- Corner leg of the steel cabinet under a paint conveyor.
- It stands between a floor sill and a head rail, both 40 mm wide and welded to it. Their facing sides are 573 mm apart.
- A 1.5 mm end panel lies flat on the leg's outer face. Its two M5 screws sit on the leg's centre line, 38 and 510 mm above the sill.
- A side panel passes flush with the leg's other outer face.
- Load: up to 2,000 N straight down.
- Indoors, near wet paint; the frame is coated after welding.
- 160 a year.

The panels want two flat faces flush with 40 mm rails, so I take 40 x 40 square tube in S235, sawn to 573 mm. A 2 mm wall leaves about 280 mm² at a screw hole, and 2,000 N make 7 MPa there. Strength doesn't ask for more.

A 2 mm wall is too thin for an M5 thread, so the outer face gets two 7 mm holes for rivet nuts, at 38 and 510 mm. They are drilled once the frame is welded, so that weld shrinkage doesn't shift them. Welding closes both ends of the tube; a 4.5 mm hole in the back, 60 mm up, lets the hot air out.

The part in CadQuery (millimetres):

```python
"""Leg."""

import cadquery as cq

RIVET_NUTS = {4: (6, 10), 5: (7, 12)}  # hole and length of the flush rivet nuts in thin tube
VENT = 4.5  # a hole in each tube that welding closes
TUBE = 70
RIM_Z, DECK_T = 960, 2
BEAM_H = 160
BEAM_Z = RIM_Z - DECK_T - TUBE  # top of the beams
PAD_T = 10
CABINET_Z = 65
SKELETON = 40
SKELETON_WALL = 2
CABINET_H = BEAM_Z - BEAM_H - CABINET_Z
PANEL_SCREW_ZS = (88, 560)
SILL_Z, HEAD_RAIL_Z = CABINET_Z + PAD_T + SKELETON / 2, CABINET_Z + CABINET_H - SKELETON / 2
LEG_Z, LEG_L = SILL_Z + SKELETON / 2, HEAD_RAIL_Z - SILL_Z - SKELETON


def bar(w, r):
    """Square bar along z from 0, with rounded corners."""
    return cq.Workplane("XY").rect(w, w).extrude(LEG_L).edges("|Z").fillet(r)


tube = bar(SKELETON, 2 * SKELETON_WALL).cut(bar(SKELETON - 2 * SKELETON_WALL, SKELETON_WALL))

nut_holes = (
    cq.Workplane("XZ", origin=(0, -SKELETON / 2, 0))
    .pushPoints([(0, CABINET_Z + z - LEG_Z) for z in PANEL_SCREW_ZS])
    .circle(RIVET_NUTS[5][0] / 2)
    .extrude(-(SKELETON_WALL + 1))
)
vent = (
    cq.Workplane("XZ", origin=(0, SKELETON / 2, 0))
    .center(0, 60)
    .circle(VENT / 2)
    .extrude(SKELETON_WALL + 1)
)

result = tube.cut(nut_holes).cut(vent)
```
